Cover for the back of a small robot's hand.

- It closes the open palm and takes the knocks when the robot falls on its knuckles.
- Datum: the screw axis, on the hand's flat back. z points to the wrist, x across.
- The hand's back is flat from z 11 to z -15.5. It is 31 mm wide up to z 1.5 and narrows from there toward the wrist; the guard may overhang it there.
- The palm opening is 25.2 mm wide, with straight edges at x ±12.6 from z -1.5 to 2.5, and reaches z 9 toward the wrist. Its lower edge runs straight across at z -1.5.
- One post in the opening, 3.9 mm across at its end, with a 1.6 mm pilot 5.2 mm deep for a 2 mm tapping screw, head 3.8 mm.
- The guard mustn't turn on that single screw.
- Nothing limits its height. 12,000 a year, the same for left and right hands.

A single screw clamps but doesn't stop turning, so two tongues reach 2 mm into the palm opening. With their draft they are 24.8 mm apart over their outsides where they enter, which leaves 0.2 mm a side. That gap doesn't stop a turn, though: the tongues' corners swing at a radius of 12.55 mm, inside the side edges at 12.6 mm. The opening's lower edge has to stop it, so the tongues reach down to z -1.4 at the roof, which leaves 0.2 mm at that edge and a turn of about 0.9° either way. Tongues that ended at z -1 would leave 0.6 mm there, and the guard would turn about 2.8°.

The guard is a hollow ABS shell with walls of about 2 mm, injection moulded in a plain two-part mould. It is symmetrical about its middle plane, so one mould serves both hands. In plan it is a six-sided shield, 31 mm wide and 29.5 mm long. It rises 3.5 mm nearly straight, then slopes in to 7.5 mm, so a knock glances off instead of catching an edge.

A 7.6 mm tube stands under the screw and carries the clamping force straight to the hand; without it the screw would pull the roof in. The head sinks into the tube and bears on 2 mm of plastic, so a 6 mm screw bites 4 mm. Two slots, 9 × 2.6 mm, lie above and below the screw.

CAD program (OpenSCAD, mm):

```openscad
// Hand guard.

$fn = 96;

WALL = 2;
STEEP = 1;
PLAY = 0.05;
CLEAR = 2.2;
WELL = 4.4;
PALM_CUP = [[8.5, -46.5], [12.6, -53], [12.6, -57]];
GUARD_H = 7.5;
GUARD_SKIRT = 3.5;
GUARD = [[0, 14], [15.5, 7.5], [15.5, -9], [0, -15.5]];
GUARD_VENTS = [[0, -6], [0, 6]];
TUBE_D = 7.6;
eps = 0.001;

function slope(degrees) = tan(degrees);

// A symmetric outline from its right half.
module whole(half) {
    polygon(half);
    mirror([1, 0]) polygon(half);
}

module paired() {
    children();
    mirror([1, 0, 0]) children();
}

// A thin slice of an outline at height z, to hull into leaning walls.
module level(z, inset = 0) {
    translate([0, 0, z])
        linear_extrude(eps)
            offset(delta = -inset) children();
}

module shell() {
    skirt_inset = GUARD_SKIRT * slope(STEEP);
    roof = GUARD_H - WALL;
    difference() {
        hull() {
            level(0) whole(GUARD);
            level(GUARD_SKIRT - eps, skirt_inset) whole(GUARD);
            level(GUARD_H - eps, skirt_inset + (GUARD_H - GUARD_SKIRT) * slope(35)) whole(GUARD);
        }
        hull() {
            level(-eps, WALL) whole(GUARD);
            level(roof - eps, WALL + roof * slope(14)) whole(GUARD);
        }
    }
}

module tube() {
    h = GUARD_H - WALL;
    cylinder(h = h + eps, r1 = TUBE_D / 2 - h * slope(STEEP), r2 = TUBE_D / 2);
}

module lug() {
    cup = PALM_CUP[1][0] - 2 * PLAY;
    roof = GUARD_H - WALL;
    hull() {
        level(-2, (roof + 2) * slope(STEEP)) translate([cup - 1.4, -1.4]) square([1.4, 3.4]);
        level(roof) translate([cup - 1.4, -1.4]) square([1.4, 3.4]);
    }
}

// Lies on y = 0, about its screw.
module hand_guard() {
    well_h = GUARD_H - WALL;
    well_r = (WELL + 0.4) / 2;
    rotate([90, 0, 0]) mirror([0, 0, 1])
        difference() {
            union() {
                shell();
                tube();
                paired() lug();  // their lower ends stop a turn
            }
            translate([0, 0, -eps])
                linear_extrude(GUARD_H + 2 * eps) {
                    circle(d = CLEAR);
                    for (spot = GUARD_VENTS)
                        translate(spot) square([9, 2.6], center = true);
                }
            translate([0, 0, WALL])
                cylinder(h = well_h + eps, r1 = well_r - well_h * slope(STEEP), r2 = well_r);
        }
}

hand_guard();
```
